- Far plate of a lamp arm's wrist. It carries the head's tilt pivot and the micro servo that drives it.
- Datum: the upper bar's pivot; x forward, z up. Link pivot (14, −37), tilt pivot (47, −1); all are 4 mm sleeves.
- Servo: case 22.8 × 12.2 mm, output 6.1 from one end, one ear hole beyond each end, 27.8 apart. Output 26.3 mm from the tilt pivot.
- A separate cradle behind the plate can carry one ear. Its two M2 screws sit 10 mm either side of the case's centreline, 1 mm from the output toward the case's far end.
- A rubber tilt stop is bolted on with M3, 10 mm from the tilt pivot, at 186° from forward.
- Loads: 0.46 N·m at the tilt pivot when stalled, so 46 N on the stop.
- It rides at the arm's end: keep it light.
- Indoors; 10 each year.

Weight out here loads every joint behind it, so the plate is a triangle of 5 mm plywood, only 5.5 mm wide round its three pivots.

A closed window would need wood all round the servo. Instead the case stands in a notch, open at the lower edge and square to it, and sticks out about 8.5 mm. The inner ear is screwed to the plate; the outer one is left to the cradle. The notch has just 0.1 mm of play, which sets the gear centres.

The output lies at (27.3, −18.4), below and behind the tilt pivot. Three 2.1 mm holes locate the M2 screws. The cradle's two keep about 7 mm from the edge. A 3.2 mm hole holds the rubber stop.

The outline is laser cut, the small holes are drilled, and the pivots are reamed to 4.05 mm, with lead-ins on the inner face.

The part in FreeCAD (millimetres):

```python
"""Wrist servo plate, drawn flat from the upper bar's pivot: x is forward, y is the brief's z (up), and the inner face is at z = 5."""

import math

import FreeCAD as App
import Part
from FreeCAD import Vector


def polar(radius, angle, centre):
    a = math.radians(angle)
    return centre + Vector(radius * math.cos(a), radius * math.sin(a), 0)


LOWER_ANGLE = 126.3
UPPER_ANGLE = 39.6
M3_FIT = 3.2  # locates a bolt
M2_FIT = 2.1
LEAD_IN = 0.4
SNUG = 0.1  # play of a push fit that passes torque or sets the aim
PLY = 5  # birch
BAR_LENGTH = 280
PIVOT_HOLE = 4.05
UPPER_SPREAD = Vector(14, -37, 0)
ELBOW_STEP = Vector(48, 51, 0)
WRIST_STEP = Vector(47, -1, 0)
PLATE_RIM = 5.5
SHOULDER = Vector(10, 97, 0)
KNEE = polar(BAR_LENGTH, LOWER_ANGLE, SHOULDER)  # top of the driven lower bars
ELBOW = KNEE + ELBOW_STEP
WRIST = polar(BAR_LENGTH, UPPER_ANGLE, ELBOW)
TILT = WRIST + WRIST_STEP
TILT_CENTRES = 26.3
TILT_MESH = 221.5
TILT_SERVO_ANGLE = 137.5
WRIST_PINION = polar(TILT_CENTRES, TILT_MESH, TILT)
MICRO = {"length": 22.8, "width": 12.2, "pitch": 27.8, "across": 0, "nose": 6.1}  # the tall micro case
CRADLE_SCREWS = [Vector(-1, y, 0) for y in (-10, 10)]
BUFFER_AT = 10
BUFFER_BEARING = 186
TILT_BUFFER = polar(BUFFER_AT, BUFFER_BEARING, TILT)


def rim_sketch(corners, rim):
    """A plate that stands rim wide round its bolts."""
    outline = Part.makePolygon(corners + [corners[0]])
    return Part.Face(outline).makeOffset2D(rim)


def case_middle(servo):
    return servo["nose"] - servo["length"] / 2


def ear_holes(servo):
    return [Vector(case_middle(servo) + x * servo["pitch"] / 2, y, 0) for x in (-1, 1) for y in sorted({-servo["across"] / 2, servo["across"] / 2})]


def pivot_holes(points, from_below=False):
    """Reamed for the sleeves, with a lead-in on the face that they enter."""
    entry = Vector(0, 0, 0 if from_below else PLY)
    inward = Vector(0, 0, 1 if from_below else -1)
    holes = []
    for p in points:
        holes.append(Part.makeCylinder(PIVOT_HOLE / 2, PLY, p))
        holes.append(Part.makeCone(PIVOT_HOLE / 2 + LEAD_IN, PIVOT_HOLE / 2, LEAD_IN, p + entry, inward))
    return holes


with_servo = True

bolts = [Vector(), UPPER_SPREAD, WRIST_STEP]
plate = rim_sketch(bolts, PLATE_RIM).extrude(Vector(0, 0, PLY))
if with_servo:  # the servo stands in a notch; its inner ear and its cradle are screwed to the plate
    servo_place = App.Placement(WRIST_PINION - WRIST, App.Rotation(Vector(0, 0, 1), TILT_SERVO_ANGLE))
    length = MICRO["length"] + SNUG
    width = MICRO["width"] + SNUG
    notch = Part.makeBox(length, width, PLY, Vector(case_middle(MICRO) - length / 2, -width / 2, 0))
    plate = plate.cut(notch.transformed(servo_place.toMatrix()))
    for p in [ear_holes(MICRO)[1]] + CRADLE_SCREWS:
        plate = plate.cut(Part.makeCylinder(M2_FIT / 2, PLY, servo_place.multVec(p)))
    plate = plate.cut(Part.makeCylinder(M3_FIT / 2, PLY, TILT_BUFFER - WRIST))
for hole in pivot_holes(bolts, not with_servo):
    plate = plate.cut(hole)

result = plate
Part.show(result)
```
